Fixed electrical contact for the signal block of a robot tool changer. A sprung probe on the tool touches its front at each coupling, and a circuit board connects at its back. Depths run from the housing's front face.

- Housing: plastic, 3.6 mm thick at the contact, with a 1.49 mm hole.
- Board: front at 6.45 deep, 1.6 mm thick, with a 1.25 mm plated hole.
- Nearest contact: 3.55 mm away, centre to centre.
- 3 A at up to 50 V.
- A probe lands every five minutes over two shifts, in dust and oil mist. The probe's push must not drive the contact into the housing.
- Nine per changer, 13,500 a year.

At 13,500 a year a small stepped pin is best headed from wire, which wastes almost no metal. Brass C260 is ductile enough for it and conducts well. Hard gold over nickel keeps the touching face clean and resists wear.

The head is 2.4 mm across and 0.4 mm high. It gives the probe a flat target, bears on the housing against the probe's push, and leaves 1.15 mm to the next head.

The 1.5 mm shank is knurled and presses into the 1.49 mm hole. It ends in a shoulder at 6.45 mm, where the board comes to rest. From there a 1 mm tail runs 2.6 mm, through the board and 1 mm beyond for solder. At 3 A the tail, the thinnest section, carries 3.8 A/mm².

CAD program (build123d, mm):

```python
"""Contact."""

from build123d import *

CONTACT_HEAD = (2.4, 0.4)
CONTACT_D = 1.5
CONTACT_TAIL = (1, 2.6)
BOARD_T = 1.6
DSUB_Z = -7.25
BOARD_Z = DSUB_Z - BOARD_T / 2


def half_section(points, rounds=()):
    """A turned outline of (radius, z) corners; rounds lists (corner, fillet radius)."""
    with BuildSketch(Plane.XZ) as section:
        with BuildLine():
            Polyline(*points, close=True)
        make_face()
        for corner, radius in rounds:
            fillet(section.vertices().sort_by_distance(corner)[0], radius)
    return section.sketch


def contact_section():
    head, shoulder = CONTACT_HEAD[0] / 2, BOARD_Z + BOARD_T
    tail, end = CONTACT_TAIL[0] / 2, shoulder - CONTACT_TAIL[1]
    return [
        (0, CONTACT_HEAD[1]), (head - 0.1, CONTACT_HEAD[1]), (head, CONTACT_HEAD[1] - 0.1), (head, 0), (CONTACT_D / 2, 0),
        (CONTACT_D / 2, shoulder + 0.3), (CONTACT_D / 2 - 0.08, shoulder), (tail, shoulder), (tail, end + 0.2), (tail - 0.2, end), (0, end),
    ]


with BuildPart() as contact:
    revolve(half_section(contact_section()), Axis.Z)

result = contact.part
```
